- One of two upright bolts that lock a tugger robot's battery drawer. A hand lifts both by a common grip; they fall back by weight.
- Heights from the chassis plate's upper face, all holes on one axis:
  - the grip rests on the plate, with a blind hole 6.1 mm wide and 6 mm deep in its underside, where retaining compound holds the bolt;
  - chassis plate, 0 to −4.8, hole 6.6;
  - guide plate, −25.2 to −30.0, hole 7;
  - drawer's lip, −32.0 to −34.3, hole 7.
- Lifting by 10 mm must free the drawer, and the bolt must not come out any further.
- The drawer weighs up to 25 kg. A sideways jolt of 1 g puts about 123 N on each bolt.
- Free space below the lip. Dry, indoors.
- 200 pieces a year.

A plain 6 mm bar of S235 suits all four holes, so the bolt is turned to length and drilled once. It is 46 mm long: 6 mm sit in the grip and 40 mm hang below the plate's face. Down, the tip reaches 5.7 mm past the lip. Lifted by 10 mm, it stands 2 mm above the lip and level with the guide plate's underside, so it is still guided and drops back by itself.

The 2 mm chamfer at the tip finds the lip's hole when the drawer stops slightly off.

A 2 mm cross hole lies 15.8 mm below the datum. A pin pressed through it meets the chassis plate after exactly 10 mm and keeps the latch captive.

The jolt bends the bolt between guide plate and lip: 123 N × 3.1 mm gives 18 MPa, so mild steel is enough.

The model, in build123d:

```python
"""Latch bolt."""

from build123d import *

T5 = 4.76
BOLT_D = 6
BOLT_L = 46
BOLT_SEAT = 6
BOLT_POINT = 2
LATCH_LIFT = 10
LATCH_PIN = 2
LATCH_PIN_Z = -T5 - LATCH_LIFT - LATCH_PIN / 2


def lathe(*corners):
    """The half section of a turned piece from corners (diameter, z) or (diameter, z, chamfer)."""
    spots, points = [Vector(c[0] / 2, c[1]) for c in corners], []
    for k, (corner, p) in enumerate(zip(corners, spots)):
        points += [p + (q - p).normalized() * corner[2] for q in (spots[k - 1], spots[(k + 1) % len(spots)])] if len(corner) > 2 else [p]
    return Face(Wire.make_polygon([(p.X, 0, p.Y) for p in points]))


def holes(d, points, plane=Plane.XY):
    """Through holes in the piece being built."""
    with Locations(plane), Locations(*points):
        Hole(d / 2, 2000)


drilled = True

with BuildPart() as bolt:
    revolve(lathe((0, BOLT_SEAT - BOLT_L), (BOLT_D, BOLT_SEAT - BOLT_L, BOLT_POINT), (BOLT_D, BOLT_SEAT, 0.3), (0, BOLT_SEAT)), Axis.Z)
    if drilled:
        holes(LATCH_PIN, [(0, LATCH_PIN_Z)], Plane.YZ)

result = bolt.part
```
